A vertical slide in a robot head needs an upper end stop, and its balance spring needs an upper anchor. One part should do both.

It is fixed to the front of a 10 mm back plate by two M4 screws from behind, 13 mm left and right of the slide rail's centre line. Measured from that line and the plate's front face:

- A rubber buffer with an M4 stud hangs over the slide, 22.5 mm ahead. Its seat is 5 mm below the screws.
- The spring pulls down with up to 11 N, 44 mm to the right and 45 mm ahead. It hooks into a bought post with an M4 stud, whose eye is 17 mm from its seat.
- A belt pulley turns from 34.9 mm to the right, up to 19 mm ahead.

A runaway slide, 4.6 kg at 0.5 m/s and stopped in 5 mm of rubber, pushes up with 230 N. 300 a year.

Buffer and spring both sit ahead of the plate at nearly the same height, so a flat shelf serves both. It is milled from 6061-T6 plate, 54 x 50 x 10 mm.

The width follows from the spring. Its eye is 17 mm from the post's seat and must be 44 mm to the right, so the shelf's side is at 27 mm. That leaves 7.9 mm to the pulley. The 50 mm depth gives the post's thread metal around it at 45 mm.

The 230 N acts 22.5 mm from the plate, or 5.2 N m. At the root, 54 x 10 mm, that is about 6 MPa. The screws see more: prying about the edge, 5 mm away, gives 5,200 / 5 / 2 = 520 N each. Their M4 threads in the rear edge are therefore 12 mm deep. The buffer has an M4 thread right through, and the post one 9 mm deep.

The model, in CadQuery:

```python
"""Z stop."""

from math import radians, tan
import cadquery as cq

PITCH = {2: 0.4, 3: 0.5, 4: 0.7, 5: 0.8, 6: 1, 8: 1.25, 10: 1.5, 16: 2}
BLOCK_H = 16
BACK_T = 10
SLIDE_W = 54
SLIDE_T = 13
Z_STOP_T = 10
Z_STOP_D = 50
Z_STOP_SCREWS = 26
Z_SPRING_Y = -55


def tap(m, depth):
    """Blind threads, drilled three pitches deeper."""
    core = (m - PITCH[m]) / 2
    bottom = depth + 3 * PITCH[m]
    return (
        cq.Workplane("XY")
        .polyline([
            (0, 0),
            (m / 2, 0),
            (m / 2, -depth),
            (core, -depth),
            (core, -bottom),
            (0, -bottom - core / tan(radians(70))),
        ])
        .close()
        .revolve(360, (0, 0), (0, 1))
    )


stop = (
    cq.Workplane("XY", origin=(0, -Z_STOP_D / 2, 0))
    .box(SLIDE_W, Z_STOP_D, Z_STOP_T, centered=(True, True, False))
    .edges("|Z").fillet(1)
    .faces(">Z").workplane(origin=(0, -BLOCK_H - SLIDE_T / 2, 0))
    .hole(4)
)

for x in (-Z_STOP_SCREWS / 2, Z_STOP_SCREWS / 2):
    stop = stop.cut(tap(4, 12).translate((x, 0, Z_STOP_T / 2)))

stop = stop.cut(
    tap(4, 9)
    .rotate((0, 0, 0), (0, 0, 1), -90)
    .translate((SLIDE_W / 2, Z_SPRING_Y + BACK_T, Z_STOP_T / 2))
)

result = stop
```
